- Holds a small camera in the nose of a drone and finishes the opening round its lens.
- Datum: the nose's flat outer face, on the lens axis; forward is positive.
- Camera: body 19 mm square, from -8 to +3 mm; lens 14 mm across, reaching +12 mm. An M2 thread on each side, 4 mm ahead of its back.
- Nose: a recess 32.1 mm square and 4 mm deep, with corners of 3.5 mm radius. Its floor is 2 mm thick, with an opening 27.6 mm wide and 19.6 mm high.
- Two 2.2 × 6.5 mm thread-forming screws come from inside through that floor, 12.7 mm above and below the axis.
- The camera must come out with its holder, towards the front.
- Load: the 9 g camera under vibration. Rain and airflow outside.
- 200 a year.

One piece has to plug into the recess, grip the camera and shroud the lens. I print it in PA12, which needs no tool at 200 a year.

The plug is 31.5 mm square, with 0.3 mm of play all round. A 34.5 mm lip covers the joint. From there the front tapers over 10 mm to a 17.5 mm round nose, and the lens stands 1 mm proud of it, so the edge stays out of the picture.

Behind, two cheeks, 2 mm thick, hold the body in a 19.1 mm gap and take the M2 side screws. Over the cheeks it is 23 mm wide, which leaves 2.3 mm a side in the opening for the screw heads. So camera and bezel go in and out together. But printed PA12 strays by about 0.2 mm, so a gap drawn at 19.1 mm could come out at 18.9 mm, 0.1 mm too tight for the camera. I therefore draw it at 18.8 mm. It comes out at 18.6 to 19.0 mm, and is filed to 19.1 mm after printing, equally on both sides. The front 4.5 mm of the camera's pocket is 19.6 mm wide, so that the file runs out there and leaves no ridge at the blind end.

Two 1.8 mm pilot holes, 7 mm deep, take the screws from inside. They get 4.5 mm of thread, and none shows outside.

The model, in CadQuery:

```python
"""Camera bezel. The back of its lip lies on z = 0, the nose's outer face; the lens looks along +z."""

import cadquery as cq

UP = (True, True, False)
M2_HOLE = 2.4
TAPPING_PILOT = 1.8  # for 2.2 mm thread-forming screws
FIT = 0.3
CAMERA_SIZE, CAMERA_L = 19, 11  # the 19 mm micro camera standard, M2 side screws
CAMERA_SCREW_AT = 4  # ahead of its back
LENS_D = 14
BEZEL_SIZE, BEZEL_R, BEZEL_LIP, BEZEL_NOSE_D, BEZEL_OUT = 34.5, 5, 1, 17.5, 11
BEZEL_PLUG, BEZEL_PLUG_L, BEZEL_SCREW_AT = 31.5, 4, 12.7
CHEEK_T, CHEEK_H = 2, 10
CAMERA_GAP, FILE_ROOM = 18.8, 4.5  # the gap as printed, to be filed to 19.1; the file runs out in the wider room ahead of it
CAMERA_BACK, CAMERA_SCREW_ROOM = 8, 5  # its back lies this far behind the nose's face


def rounded_square(size, radius):
    return cq.Sketch().rect(size, size).vertices().fillet(radius)


lip = cq.Workplane("XY").placeSketch(rounded_square(BEZEL_SIZE, BEZEL_R)).extrude(BEZEL_LIP)
nose = (
    cq.Workplane("XY", origin=(0, 0, BEZEL_LIP))
    .placeSketch(
        rounded_square(BEZEL_SIZE - 1, BEZEL_R - 0.5),
        rounded_square(BEZEL_NOSE_D, BEZEL_NOSE_D / 2 - 0.5).moved(
            cq.Location(cq.Vector(0, 0, BEZEL_OUT - BEZEL_LIP))
        ),
    )
    .loft()
)

# Plug and the two cheeks that hold the camera
plug = (
    cq.Workplane("XY", origin=(0, 0, -BEZEL_PLUG_L))
    .placeSketch(rounded_square(BEZEL_PLUG, BEZEL_R - 1.5))
    .extrude(BEZEL_PLUG_L)
)
cheeks = cq.Workplane("XY", origin=(0, 0, 0.5 - CAMERA_BACK)).box(
    CAMERA_SIZE + 2 * CHEEK_T, CHEEK_H, CAMERA_BACK - 0.5, centered=UP
)
camera = cq.Workplane("XY", origin=(0, 0, -CAMERA_BACK)).box(
    CAMERA_GAP, CAMERA_SIZE + 2 * FIT, CAMERA_L, centered=UP
)
file_room = cq.Workplane("XY", origin=(0, 0, CAMERA_L - CAMERA_BACK - FILE_ROOM)).box(
    CAMERA_SIZE + 2 * FIT, CAMERA_SIZE + 2 * FIT, FILE_ROOM, centered=UP
)

cheek_x = CAMERA_SIZE / 2 + CHEEK_T
screw_z = CAMERA_SCREW_AT - CAMERA_BACK
camera_screws = cq.Workplane("YZ", origin=(0, 0, screw_z)).circle(M2_HOLE / 2).extrude(cheek_x, both=True)
screw_room = (
    cq.Workplane("YZ", origin=(cheek_x, 0, screw_z))
    .circle(CAMERA_SCREW_ROOM / 2)
    .extrude(CAMERA_SIZE / 2)
)
pilots = (
    cq.Workplane("XY", origin=(0, 0, -BEZEL_PLUG_L))
    .pushPoints([(0, way * BEZEL_SCREW_AT) for way in (-1, 1)])
    .circle(TAPPING_PILOT / 2)
    .extrude(7)
)

bezel = (
    lip.union(nose)
    .union(plug)
    .union(cheeks)
    .cut(camera)
    .cut(file_room)
    .faces(">Z")
    .workplane(origin=(0, 0, 0))
    .hole(LENS_D + 2 * FIT)
    .cut(camera_screws)
    .cut(screw_room)
    .cut(screw_room.mirror("YZ"))
    .cut(pilots)
)

result = bezel
```
